Design the lower half of a round housing for a drone's GPS board and compass. It stands on a mast and must keep the compass pointing at the nose.

Datum: the mast's top end, z = 0, on its axis.

- Mast: 7.5 mm across at the top, 0.6° wider per side going down. A flat astern, 3.2 mm from the axis, ends at a ledge at z = −6. Six wires leave the open end.
- Board: 48 mm across, 1.2 mm thick, underside at z = 2.5. Three 2.4 mm holes at radius 20.5, at −79°, 41° and 161°, counted anticlockwise from above with the nose at −90°.
- Lid: its rim, 31 mm in radius, meets this part at z = 4.5; its wall is 1.6 mm. It has a boss on the board over each hole.

The whole head weighs about 30 g. It flies outdoors in dry weather. Quantity: 6,000 a year.

The aerial needs a housing that radio passes through, so this is a PC-ABS moulding: a shallow dish of 31 mm radius and 1.6 mm wall, 8.5 mm deep from its rim.

An 11 mm collar in the middle takes the mast over 5.5 mm. Its bore copies the mast's taper and flat with 0.1 mm of play, enough for glue. The flat allows the housing one angle only, and the collar's lower end rests on the mast's ledge.

Three bosses carry the board at z = 2.5. Tapping screws of 2.2 mm go up through them and the board into the lid, so one set of screws closes everything. The heads sit in 4.6 mm wells and bear on 2.5 mm of plastic.

The bosses also key the board. With the brief's three evenly spaced holes it would go in turned by 120° either way, and the compass would then point 120° off the nose. So the bosses and wells here stand at −79°, 51° and 161°. The board's designer is asked to move the hole at 41° to 51°, and the lid's designer to move the boss over it likewise; a board with its hole still at 41° doesn't fit this part. The board then fits at one angle only: turned by 120°, two of its holes miss their screws by 3.6 mm.

Inside the rim a lip rises 1.2 mm and centres the lid with about 0.2 mm of play. To carry it, the dish's wall thickens to 3.2 mm at the rim. The wells, the collar's bore and the dish all draw along the axis, so the mould needs no slides.

CAD program (CadQuery, mm):

```python
"""GPS base. Heights are the drone's own: the mast's top end, z = 0 in the brief, lies at z = 171 here. The nose points to -y."""

import math
import cadquery as cq

DRAFT, FINE_DRAFT = 1, 0.6
LEAN = math.tan(math.radians(2))  # sets how far the dish's side leans in below its rim
LIP_H = 1.2
CLEAR = 2.4
WELL_D = 4.6
WELL_BOSS_D = 7.4
GPS_R = 31
GPS_SEAM = 175.5
GPS_DOWN = 8.5
GPS_WALL = 1.6
GPS_FULL = 2.2
GPS_SCREW_R, GPS_SCREW_ANGLES, GPS_SEAT = 20.5, (-79, 51, 161), 171  # unevenly spaced, so that the board fits at one angle only
GPS_BOARD_Z = 173.5
MAST_D = 8
MAST_Z = (140, 171)
MAST_FLAT = 3.2
MAST_COLLAR = [(8.5, 141.5), (5.6, 149)]  # radius and z of the cone on the drone's shell, out of which the mast rises
MAST_SEAT = MAST_COLLAR[1][1]
GPS_SOCKET_D, GPS_SOCKET_Z = 11, 165
GPS_LIP_R = (27.9, 28.9)  # centres the lid


def tan(degrees):
    return math.tan(math.radians(degrees))


def polar(r, degrees):
    return r * math.cos(math.radians(degrees)), r * math.sin(math.radians(degrees))


def block(x, y, z):
    """A box between pairs of coordinates."""
    return cq.Workplane(origin=(x[0], y[0], z[0])).box(x[1] - x[0], y[1] - y[0], z[1] - z[0], centered=False)


def post(at, d, z0, z1, draft=0):
    """An upright round of diameter d at z0, which widens toward z1 by its draft."""
    base_point, axis, h = cq.Vector(*at, z0), cq.Vector(0, 0, math.copysign(1, z1 - z0)), abs(z1 - z0)
    if draft:
        solid = cq.Solid.makeCone(d / 2, d / 2 + h * tan(draft), h, base_point, axis)
    else:
        solid = cq.Solid.makeCylinder(d / 2, h, base_point, axis)
    return cq.Workplane(obj=solid)


def oval_radius(half, length, fullness, angle):
    return (abs(math.sin(angle) / half) ** fullness + abs(math.cos(angle) / length) ** fullness) ** (-1 / fullness)


def arch(half, height, fullness, count=12):
    """Points (across, up) over an arch that leans in from its feet."""
    angles = [math.pi * (k / count - 0.5) for k in range(count + 1)]
    unit = [(r * math.sin(a), r * math.cos(a)) for a in angles for r in [oval_radius(1, 1, fullness, a)]]
    return [(u * (half - 1.5 * LEAN * abs(height) * v), height * v) for u, v in unit]


def gps_screws():
    return [polar(GPS_SCREW_R, angle) for angle in GPS_SCREW_ANGLES]


def lens(height, wall=0):
    """One half of the disc, from the seam; with a wall, the room in it."""
    side, r = math.copysign(1, height), GPS_R - wall
    points = [(u, GPS_SEAM + v) for u, v in arch(r, height - side * wall, GPS_FULL, 16)[8:]]
    outline = cq.Workplane("XZ").spline(points, tangents=[(1, 0), (0.06, -side)])
    if wall:
        outline = outline.lineTo(r + 0.12, GPS_SEAM - side * 2).lineTo(0, GPS_SEAM - side * 2)
    else:
        outline = outline.lineTo(0, GPS_SEAM)
    return outline.close().revolve(360, (0, 0), (0, 1)).rotate((0, 0, 0), (0, 0, 1), 10)


def mast_tip(play=0):
    """The mast's upper end, with the flat that keys the compass to the nose."""
    top = MAST_D - 2 * (MAST_Z[1] - MAST_SEAT) * tan(FINE_DRAFT) + 2 * play
    flat = (
        block((-6, 6), (0, 3), (GPS_SOCKET_Z - MAST_Z[1] - 5 * play, 1))
        .rotate((0, 0, 0), (1, 0, 0), FINE_DRAFT)
        .translate((0, MAST_FLAT + play, MAST_Z[1]))
    )
    return post((0, 0), top, MAST_Z[1], MAST_SEAT, FINE_DRAFT).cut(flat)


room = lens(-GPS_DOWN, GPS_WALL).intersect(post((0, 0), 2 * GPS_LIP_R[0], GPS_SEAM + 3, GPS_SOCKET_Z, -DRAFT))
for at in gps_screws():
    room = room.cut(post(at, WELL_BOSS_D - 0.6, GPS_BOARD_Z, GPS_SOCKET_Z, DRAFT))
room = room.cut(post((0, 0), GPS_SOCKET_D - 0.4, MAST_Z[1] - 0.5, GPS_SOCKET_Z, DRAFT))

base = (
    lens(-GPS_DOWN)
    .union(post((0, 0), GPS_SOCKET_D, GPS_SOCKET_Z, GPS_SEAM - 5, DRAFT))
    .union(post((0, 0), 2 * GPS_LIP_R[1], GPS_SEAM + LIP_H, GPS_SEAM - 0.5, DRAFT))
    .cut(room)
    .cut(mast_tip(0.1))
)
for at in gps_screws():
    base = base.cut(post(at, WELL_D, GPS_SEAT, GPS_SOCKET_Z, DRAFT)).cut(post(at, CLEAR, GPS_SEAT - 1, GPS_SEAM))

result = base
```
